Front plate of a sliding carriage that carries a rotary drive. Datum: drive axis, plate's front face; y up.

- Two 12 mm guide shafts at x = ±59.8, y = 34.5 mm. Each runs in a ball bush, 21 mm across and 30 long, whose front end must stand 19 mm ahead of the face. Up to 230 N on each bush.
- Reducer: 54 mm body passes through; its 74 mm flange lies on the face, with eight M3 screws on a 64 mm circle.
- Spindle housing: 102 mm flange on the face, round the reducer's, with six M4 screws on a 92 mm circle.
- Motor housing behind: 78 mm across, four M4 screws on a 69 mm circle and two 4 mm dowels on the same circle.
- Position switch, M8 x 1, at x = 0, y = 62 mm.
- Skin at 87.5 mm radius; above the switch, the inner face of a longeron at y = 73.5 mm. Dry, sealed. One for each of 12 tools a year.

Three units meet on this plate and must share one axis, so all seats and holes are milled in one setting, in 6061. It is 12 mm thick.

The middle is a disc of 102 mm, the spindle housing's own size. Round-ended arms reach out to the bushes and end 84 mm from the axis, 3.5 mm inside the skin. A smaller arm holds the switch in a thread.

The reducer's body is centred in a 54.02 mm bore. Its flange covers the motor housing's screws, so their heads are sunk 5 mm.

Press fits would hold the bushes where the seats are, and any error between seats and shafts would make the carriage bind. Their seats are 21.1 mm instead, 0.05 mm of glue all round, and the glue sets with the carriage on its shafts. Each seat is 11 mm deep and ends at a 1 mm lip with an 18 mm bore. The bush stops there, with 19 mm standing out in front, and the shaft passes freely.

The part in build123d (millimetres):

```python
"""Front plate."""

from math import cos, hypot, radians, sin
from build123d import *

def polar(radius, angle):
    return (radius * cos(radians(angle)), radius * sin(radians(angle)))


def circle_of(radius, count, start=0):
    return [polar(radius, start + 360 * k / count) for k in range(count)]


FRAME_T = 15
RING_T = 15
RECESS = 3
WEB_Z = -(FRAME_T + RING_T - RECESS)
STROKE = 50
BUSH_D = 21
BUSH_L = 30
STOP_L = 14
SHAFTS = [polar(69, 30), polar(69, 150)]
LIMIT_AT = (0, 62)
PLATE_T = 12
FRONT_PLATE_Z = -110
BULKHEAD_Z = -223
BUSH_Z = (WEB_Z - STOP_L - STROKE, BULKHEAD_Z + STOP_L + BUSH_L)
BUSH_SEAT = BUSH_D + 0.1
BUSH_LIP_BORE = 18
REDUCER_BODY = 54
REDUCER_SCREWS = circle_of(32, 8)
MOTOR_CASE_SCREWS = circle_of(34.5, 4, 22.5)
CARRIAGE_DOWELS = circle_of(34.5, 2, 67.5)
HOUSING_SCREWS = circle_of(46, 6, 30)
CLEAR = {2: 2.4, 2.5: 2.9, 3: 3.4, 4: 4.5, 5: 5.5, 6: 6.6, 8: 9}
DOWN = (Align.CENTER, Align.CENTER, Align.MAX)
SUB = Mode.SUBTRACT


def seats(points, z=0, turn=Rot(0, 0, 0)):
    """Places on a face at height z; holes and screws run toward each place's -z."""
    return [Pos(x, y, z) * turn for x, y in points]


def hole(places, d, depth):
    with Locations(*places):
        Cylinder(d / 2, depth, align=DOWN, mode=SUB)


def countersink(places, d, above=0.0):
    with Locations(*[p * Pos(0, 0, above) for p in places]):
        Cone(0, d / 2 + above, d / 2 + above, align=DOWN, mode=SUB)


def counterbored(places, m, depth, d, sink):
    hole(places, CLEAR[m], depth)
    hole(places, d, sink)


def star(hub_r, arms):
    """A hub with round-ended arms, given as (centre, radius)."""
    with BuildSketch() as outline:
        Circle(hub_r)
        for (x, y), r in arms:
            SlotCenterPoint((x / 2, y / 2), (x, y), 2 * r)
        fillet([v for v in outline.vertices() if abs(hypot(v.X, v.Y) - hub_r) < 0.01 and abs(v.Y) > 0.01], 7)
    return outline.sketch


with BuildPart() as plate:
    extrude(star(51, [(p, 15) for p in SHAFTS] + [(LIMIT_AT, 8)]), -PLATE_T)
    for places, d, depth in ((seats(SHAFTS), BUSH_SEAT, FRONT_PLATE_Z - BUSH_Z[0] + BUSH_L), ([Pos()], REDUCER_BODY + 0.02, PLATE_T)):
        hole(places, d, depth)
        countersink(places, d + 1)
    hole(seats(SHAFTS), BUSH_LIP_BORE, PLATE_T)
    hole(seats(CARRIAGE_DOWELS), 4.02, PLATE_T)
    hole(seats(REDUCER_SCREWS), 3, PLATE_T)
    hole(seats(HOUSING_SCREWS), 4, PLATE_T)
    hole(seats([LIMIT_AT]), 8, PLATE_T)
    counterbored(seats(MOTOR_CASE_SCREWS), 4, PLATE_T, 8, 5)

result = plate.part
```
